- Covers the round firebox of an electric grill, holds the heat in and sheds rain.
- Datum: the firebox's axis and the top of its flange, which is flat out to 233 mm radius.
- Wind shield: fixed, 223 mm outside radius, across the rear 140°; 102 mm high in the middle, falling to 29 mm at its ends. Smoke must escape here.
- Hinge axis: 196 mm behind, 42 mm up. Two hinge plates, 152 mm to each side, are welded to the outside. Opens 95°.
- Handle: two M5 screws from inside, 123 mm to each side and 61 mm up, at the front; its grip is 515 mm from the hinge.
- Thermometer: M6 stem near the top, facing forwards.
- To clear: a rack reaching 207 mm to each side, 80 mm up; the side tables and the control panel, whose tops begin 16 mm down at 232 mm radius and run outwards.
- Lifting force at the grip: at most 20 N with fittings.
- Inside air up to 320 °C; rain.
- 100,000 a year.

Heat, rain and cost point to enamelled DC01 steel, 0.91 mm thick, deep drawn in one piece. About 0.30 m² of it weighs 2.1 kg, with its centre of mass about 210 mm in front of the hinge; 21 N × 210 / 515 gives 9 N at the grip before fittings.

A step in the rim rests on the flange, and a skirt of 236 mm inside radius hangs 13 mm below it, outside the flange, so rain drips clear. Above the step the wall is round, 226 mm in radius. A flatter crown of 380 mm radius meets it in a soft crease and makes the draw shallower than a full dome would.

The plan is stretched 30 mm to the rear, and the back is cut away on a 32° slope. At the rear the edge hangs about 13 mm outside the wind shield and a little below its top: smoke gets out there, and drips fall outside the flange.

The holes, 6.6 mm for the thermometer and 5.5 mm for the handle, are pierced square to the surface after drawing.

CAD program (FreeCAD, mm):

```python
"""Lid. z = 0 is the ground, 816 mm below the top of the firebox's flange; the front faces -y."""

from math import sqrt

import FreeCAD as App
import Part
from FreeCAD import Vector

rim_z = 816
m5_hole = 5.5
m6_hole = 6.6
lid_t, lid_r, skirt_r, skirt_z, dome_z = 0.91, 226, 236, 803, 820
crown_r, crown_y, crown_z, crease_r = 380, 33, 619, 20
lid_stretch, cut_y, cut_slope = 30, 60, 32  # the back overhangs the wind shield and drips outside the bowl's rim
handle_x = 123
handle_z = 877
gauge_tilt = 16
SIDES = (1, -1)
dome_r = lid_r + lid_t
gauge = App.Placement(
    Vector(0, crown_y, crown_z), App.Rotation(Vector(1, 0, 0), gauge_tilt)
) * App.Placement(Vector(0, 0, crown_r + lid_t), App.Rotation())


def bore(seat, d, reach=6):
    """A hole through a wall, along the z of its seat."""
    start = seat.multVec(Vector(0, 0, -reach))
    axis = seat.Rotation.multVec(Vector(0, 0, 1))
    return Part.makeCylinder(d / 2, 2 * reach, start, axis)


def quarter(start, centre, end):
    """A quarter circle from start to end."""
    out = (start + end - centre * 2).normalize()
    return Part.Arc(start, centre + out * (start - centre).Length, end).toShape()


def section(grow, foot, y=0):
    """Half the lid's outline (r, z), drawn at y."""
    step = dome_z - rim_z
    axis_foot = Vector(0, y, foot)
    skirt_foot = Vector(skirt_r + grow, y, foot)
    skirt_top = Vector(skirt_r + grow, y, rim_z - 3)
    rim_out = Vector(skirt_r - 3, y, rim_z + grow)
    rim_in = Vector(lid_r + step, y, rim_z + grow)
    dome_foot = Vector(lid_r + grow, y, dome_z)
    dome_top = Vector(0, y, dome_z + lid_r + grow)
    edges = [
        Part.makeLine(axis_foot, skirt_foot),
        Part.makeLine(skirt_foot, skirt_top),
        quarter(skirt_top, Vector(skirt_r - 3, y, rim_z - 3), rim_out),
        Part.makeLine(rim_out, rim_in),
        quarter(rim_in, Vector(lid_r + step, y, dome_z), dome_foot),
        quarter(dome_foot, Vector(0, y, dome_z), dome_top),
        Part.makeLine(dome_top, axis_foot),
    ]
    return Part.Face(Part.Wire(edges))


def stretched(grow, foot):
    """A section (r, z) led round the lid: two half turns, lid_stretch apart."""
    front = section(grow, foot).revolve(Vector(0, 0, 0), Vector(0, 0, -1), 180)
    back = section(grow, foot, lid_stretch).revolve(
        Vector(0, lid_stretch, 0), Vector(0, 0, 1), 180
    )
    right = section(grow, foot).extrude(Vector(0, lid_stretch, 0))
    left = right.mirror(Vector(0, 0, 0), Vector(1, 0, 0))
    return right.fuse(left).fuse(front).fuse(back)


def lid_form(grow, foot=skirt_z):
    """The room under the lid, larger by grow: a stepped rim, a round wall, and a flatter crown that meets it in a crease."""
    crown = (
        Part.makeSphere(crown_r + grow)
        .rotated(Vector(0, 0, 0), Vector(0, 1, 0), 90)
        .translated(Vector(0, crown_y, crown_z))
    )
    form = stretched(grow, foot).common(crown).removeSplitter()
    top = max(form.Faces, key=lambda face: face.CenterOfMass.z)
    return form.makeFillet(crease_r + grow, top.Edges)


def on_dome(x, z, back=-1):
    """A seat on the lid's round wall, whose y has no part along the product's x."""
    out = Vector(x, back * sqrt(dome_r**2 - x**2 - (z - dome_z) ** 2), z - dome_z)
    x_dir = Vector(1, 0, 0) - out * (x / dome_r**2)
    return App.Placement(
        out + Vector(0, 0, dome_z),
        App.Rotation(x_dir, out.cross(x_dir), out, "ZXY"),
    )


handle_seats = [on_dome(s * handle_x, handle_z) for s in SIDES]
lid_holes = [(gauge, m6_hole), *[(seat, m5_hole) for seat in handle_seats]]

# clears the wind shield
below_cut = (
    Part.makeBox(600, 600, 200, Vector(-300, -300, -200))
    .rotated(Vector(0, 0, 0), Vector(1, 0, 0), cut_slope)
    .translated(Vector(0, cut_y, skirt_z))
)

result = lid_form(lid_t).cut(lid_form(0, skirt_z - 1)).cut(below_cut)
for seat, d in lid_holes:
    result = result.cut(bore(seat, d))

Part.show(result)
```
